Please design the left half of the hide for the last stretch of a dragon's tail. The right half is its mirror image, and they meet on the tail's upright middle plane.

Outside shape, measured from the tail's last hinge (aft, up; width × depth, mm): (302, −128) 156 × 176; (662, −198) 104 × 124; (1,012, −200) 60 × 80; end (1,202, −224) 18 × 20. At the hinge it is about 215 × 245.

A soft skin 2 mm thick covers the hinge and ends about 72 mm behind it. It must lie flush with your surface and bend ±16° there. Three steel ribs, 100, 400 and 765 mm behind the hinge along the tail's tube, hold the hide; they will be cut to your inside. Spikes cover the upper seam to 70 mm short of the end. Belly plates cover the lowest quarter of the half section to 310 mm short of the end.

It must look scaly from 2 m. Rain that enters the figure runs down to here and has to get out. 12 a year.

A light, slightly yielding shell with fine relief is a job for moulded foam, painted afterwards. The half is pulled straight sideways from its mould. Each scale's rear tip is therefore raised along that pull, by at least 8% of the scale's size, and nothing undercuts.

The scales shrink with the tail's girth, so the thin end does not look coarse. The lowest quarter stays smooth, because the belly plates are glued there. On the last 310 mm, which has no plates, the underside is smooth and bare.

The wall is 20 mm over most of the length. Near the hinge it thins to 12 mm, so that the edge gives a little with the skin instead of tearing the glue. At the front a rebate one row of scales long is sunk by 2 mm, with a 3 mm slope, and the skin lies flush in it.

Toward the end the wall shrinks with the section and stays open. Together the halves leave a hole of about 7 × 9 mm at the very tip. That alone would not drain the tail: inside, the keel is lowest about 620 mm aft of the hinge and rises 19 mm before it falls to the tip, so a puddle up to 19 mm deep would stay. A 10 mm drain therefore goes upright through the seam at that low point. Each half has one side of it as a groove, which the sideways pull leaves free.

The belly plate under the drain would shut it, so the plates' designer is asked for a 10 mm hole in line with it, upright and 620 mm aft of the hinge. Each rib also needs a 10 mm notch at the keel, or it dams the water on its way to the drain; the ribs' designer is asked for these. Drain, hole and notches are kept clear of glue. The model below shows neither the plates and ribs nor their openings.

The model, in build123d:

```python
"""The left half of the hide on the tail's tip.

The origin is the middle of a section about 622 mm aft of the hinge and 196 mm below it.
x points forward and 6 degrees up, y to the dragon's left, z to the ridge.
"""

import math
from bisect import bisect
from collections import defaultdict
from functools import cache, partial
from itertools import accumulate, pairwise
from build123d import *

SPINE = [
    (-1602, -405, 1165, 89, 53, 14, 124, 140),
    (-1512, -272, 1355, 56, 46, 6, 130, 142),
    (-1375, -148, 1525, 30, 28, 0, 132, 150),
    (-1150, -38, 1642, 14, 8, 0, 142, 172),
    (-905, 0, 1628, 0, 0, 0, 160, 208),
    (-700, 0, 1568, 0, 0, 0, 200, 272),
    (-450, 0, 1510, 0, 0, 0, 235, 330),
    (-200, 0, 1465, 0, 0, 0, 250, 352),
    (50, 0, 1410, 0, -6, 0, 245, 338),
    (320, 0, 1320, 0, -16, 0, 220, 290),
    (580, 0, 1228, 0, -22, 0, 185, 225),
    (880, 0, 1104, 0, -22, 0, 145, 170),
    (1210, 0, 973, 0, -22, 0, 110, 125),
    (1540, 0, 834, 0, -19, 0, 78, 88),
    (1900, 0, 764, 0, -5, 0, 52, 62),
    (2250, 0, 762, 0, 0, 0, 30, 40),
    (2440, 0, 738, 0, -12, 0, 9, 10),
]
FOLDS = {"head swing": (2, 48, 22, 105, 45), "neck lift": (4, 45, 12, 120, 60), "tail sway": (10, 46, 15, 110, 70), "tail follower": (12, 30, 16, 80, 60)}
SEGMENTS = {"nape": (None, "head swing"), "neck": ("head swing", "neck lift"), "torso": ("neck lift", "tail sway"),
            "tail": ("tail sway", "tail follower"), "tip": ("tail follower", None)}
HIDE_WALL, EDGE_WALL, EDGE_LONG, EDGE_TAPER = 20, 12, 60, 0.1  # the shells thin out toward each hinge, so that they give with the skin
SKIN, SCARF = 2, 3  # the soft skin's thickness, and the length of its bevelled edge
FLANK_RIDGE = (9, 0.47, 0.09, 1400)  # along the neck: height, place and width round the section, and where it has faded out
FULLNESS, GABLE = 0.2, 0.22  # how square the section is, and how it rises to the ridge
SCALE_SIZE = 60
SCALE_RISE = 0.08  # of a scale's size
BELLY_SHARE = 0.25
DRAIN, DRAIN_AT = (10, 50), (1858, 0, 690)  # the cutter's diameter and length, and its foot, which stands under the low point inside the keel


def spline(rows, dims):
    """The distance of each row along a smooth line through the rows, and a function that gives the row at any distance."""
    knots = [0, *accumulate(math.dist(a[:dims], b[:dims]) for a, b in pairwise(rows))]
    rates = [[(v - u) / (t - s) for u, v in zip(a, b)] for (a, b), (s, t) in zip(pairwise(rows), pairwise(knots))]
    slopes = [rates[0], *([2 * p * q / (p + q) if p * q > 0 else 0 for p, q in zip(a, b)] for a, b in pairwise(rates)), rates[-1]]

    def row(s):
        k = min(max(bisect(knots, s) - 1, 0), len(rows) - 2)
        h = knots[k + 1] - knots[k]
        t = (s - knots[k]) / h
        return [(1 + 2 * t) * (1 - t) ** 2 * a + t * (1 - t) ** 2 * h * p + t * t * (3 - 2 * t) * b + t * t * (t - 1) * h * q
                for a, b, p, q in zip(rows[k], rows[k + 1], slopes[k], slopes[k + 1])]
    return knots, row


def spaced(start, end, step):
    """Stations from start to end, about step apart; step may be a function of the station."""
    stations = [start]
    while stations[-1] < end:
        stations.append(stations[-1] + (step(stations[-1]) if callable(step) else step))
    return [start + (s - start) * (end - start) / (stations[-1] - start) for s in stations]


def shares(count, staggered=False):
    """Places from 0 to 1 across a row of scales; every other row is set over by half a scale."""
    return [0, *((j + 0.5) / count for j in range(count)), 1] if staggered else [j / count for j in range(count + 1)]


def laced(a, b):
    """Walks along two lines of (place, point); gives for each step the line that it is on, the edge, and the point opposite."""
    i = j = 0
    while i < len(a) - 1 or j < len(b) - 1:
        if j == len(b) - 1 or i < len(a) - 1 and a[i][0] + a[i + 1][0] <= b[j][0] + b[j + 1][0]:
            yield 0, i, b[j][1]
            i += 1
        else:
            yield 1, j, a[i][1]
            j += 1


def sheet(rings, pull=None, scaled=lambda k, u: True):
    """Facets over a run of sections. With pull, each diamond is a scale whose rear tip is raised along the mould's pull."""
    opposite, facets = defaultdict(list), []
    for k, pair in enumerate(pairwise(rings)):
        for line, j, point in laced(*pair):
            opposite[k + line, j].append(point)
    for (k, j), tips in opposite.items():
        (u, p), (v, q) = rings[k][j], rings[k][j + 1]
        if pull is not None and len(tips) == 2 and 0 < j < len(rings[k]) - 2 and scaled(k, (u + v) / 2):
            front, rear = tips
            lean = abs((q - p).cross(rear - front).normalized().dot(pull))
            tip = (p + q) * 0.27 + rear * 0.46 + pull * (SCALE_RISE * min((rear - front).length, 1.2 * (q - p).length) / max(lean, 0.33))
            facets += [(a, b, tip) for a, b in pairwise((front, p, rear, q, front))]
        else:
            facets += [(p, q, tip) for tip in tips]
    return facets


def closed(facets):
    shell = Shell([Face(Wire.make_polygon(corners)) for corners in facets])
    solid = Solid(shell)
    return solid if solid.volume > 0 else Solid(-shell)


def walled(outer, inner, even=False, **scales):
    """A solid between two runs of (station, section), shut along its four borders. even: the scales are hollow."""
    facets = sheet([ring for _, ring in outer], **scales) + sheet([ring for _, ring in inner], **(scales if even else {}))
    for end in (0, -1):
        facets += sheet([outer[end][1], inner[end][1]])
        facets += sheet([[(s, ring[end][1]) for s, ring in run] for run in (outer, inner)])
    return closed(facets)


KNOTS, spine_row = spline(SPINE, 3)


def station(s):
    """The section at s: its place (x to the head, y to the dragon's left, z to the ridge), half width and half depth."""
    x, y, z, heading, dip, roll, wide, deep = spine_row(s)
    return Pos(x, y, z) * Rot(0, 0, 180 + heading) * Rot(0, dip, 0) * Rot(roll, 0, 0), wide, deep


def contour(wide, deep, u):
    """y and z of a half section, from the ridge (u = 0) to the keel (u = 1)."""
    across, up = math.sin(math.pi * u), math.cos(math.pi * u)
    return wide * across * (1 + FULLNESS * up * up), deep * up * (1 - GABLE * across * up * up)


def half_ring(place, wide, deep, side, us):
    plane = Plane(place)
    return [(u, plane.origin + plane.y_dir * (side * y) + plane.z_dir * z) for u in us for y, z in [contour(wide, deep, u)]]


def scale_at(s):
    return min(0.09 * sum(spine_row(s)[6:]) + 22, SCALE_SIZE)


ROWS = spaced(0, KNOTS[-1], lambda s: scale_at(s) / 2)  # of scales, from the nape to the tail's tip


def row_near(s):
    return min(range(len(ROWS)), key=lambda k: abs(ROWS[k] - s))


SKIN_ROWS = {fold: (row_near(KNOTS[row] + back - before) - 1, row_near(KNOTS[row] + back + behind) + 1) for fold, (row, back, _, before, behind) in FOLDS.items()}
BOOT_ROWS, BOOT_SHARE = range(SKIN_ROWS["neck lift"][1] + 1, SKIN_ROWS["neck lift"][1] + 10), 0.38  # the skin at a wing's root, and how far round the section it goes


def shown_rows(segment):
    front, rear = SEGMENTS[segment]
    return SKIN_ROWS[front][1] if front else 0, SKIN_ROWS[rear][0] if rear else len(ROWS) - 1


def span(segment):
    """The stations between which a segment shows."""
    return tuple(ROWS[k] for k in shown_rows(segment))


def middle(run):
    return station(sum(run) / 2)[0]


def seat(segment):
    return middle(span(segment))


def room(s):
    place, wide, deep = station(s)
    from_edge = min(max(ROWS[first + 1] - s, s - ROWS[last - 1]) for first, last in SKIN_ROWS.values())
    wall = min(HIDE_WALL, EDGE_WALL + EDGE_TAPER * max(from_edge - EDGE_LONG, 0), 0.6 * wide)
    return place, wide - wall, deep - wall


def swell(s, u):
    """How far the neck's ridge stands out."""
    high, level, width, end = FLANK_RIDGE
    return high * math.exp(-((u - level) / width) ** 2) * max(min(1, s / 150, (end - s) / 300), 0)


def room_ring(s, side, us, frame=Location()):
    place, wide, deep = room(s)
    return [half_ring(frame.inverse() * place, wide + swell(s, u), deep, side, [u])[0] for u in us]


def hide_ring(k, side, frame, sunk=0, shift=0):
    """A row of scales on one side, in the given frame. The rows under a wing's boot are sunk for it, unless sunk is None."""
    s = ROWS[k] + shift
    (place, wide, deep), ring = station(s), []
    us = shares(max(round(math.pi * sum(spine_row(ROWS[k])[6:]) / 2 / scale_at(ROWS[k])), 4), k % 2)
    if k in BOOT_ROWS:
        us[us.index(min(us, key=lambda u: abs(u - BOOT_SHARE)))] = BOOT_SHARE
    for u in us:
        less = 0 if sunk is None else sunk or SKIN * (k in BOOT_ROWS and u <= BOOT_SHARE)
        ring += half_ring(frame.inverse() * place, wide - less + swell(s, u), deep - less, side, [u])
    return s, ring


def flank(segment, side):
    """One half shell of a segment, with a rebate for the skin at each hinge; side 1 is the dragon's left."""
    (front, rear), (first, last), (start, end), frame = SEGMENTS[segment], shown_rows(segment), span(segment), seat(segment)
    ring = partial(hide_ring, side=side, frame=frame)
    outer = [ring(k) for k in range(first, last + 1)]
    if front:
        outer = [ring(first - 1, sunk=SKIN), ring(first, sunk=SKIN, shift=-SCARF), *outer]
    if rear:
        outer += [ring(last, sunk=SKIN, shift=SCARF), ring(last + 1, sunk=SKIN)]
    stations = [outer[0][0]] * bool(front) + spaced(start, end, 50) + [outer[-1][0]] * bool(rear)
    inner = [(s, room_ring(s, side, shares(14), frame)) for s in stations]
    bare = lambda s, u: u > 1 - BELLY_SHARE - 0.01 or ROWS[BOOT_ROWS[0]] <= s <= ROWS[BOOT_ROWS[-1]] and u < BOOT_SHARE
    return walled(outer, inner, pull=Vector(0, side, 0), scaled=lambda k, u: (start < outer[k][0] < end) and not bare(outer[k][0], u))


@cache
def make_tip_left():
    """The shell with its side of the upright drain, which the right half completes."""
    drain = seat("tip").inverse() * Pos(*DRAIN_AT) * Rot(0, 0, 90) * Solid.make_cylinder(DRAIN[0] / 2, DRAIN[1])  # turned so that the cylinder's own edge lies outside this half
    return flank("tip", 1).cut(drain).solids()[0]


result = make_tip_left()
```
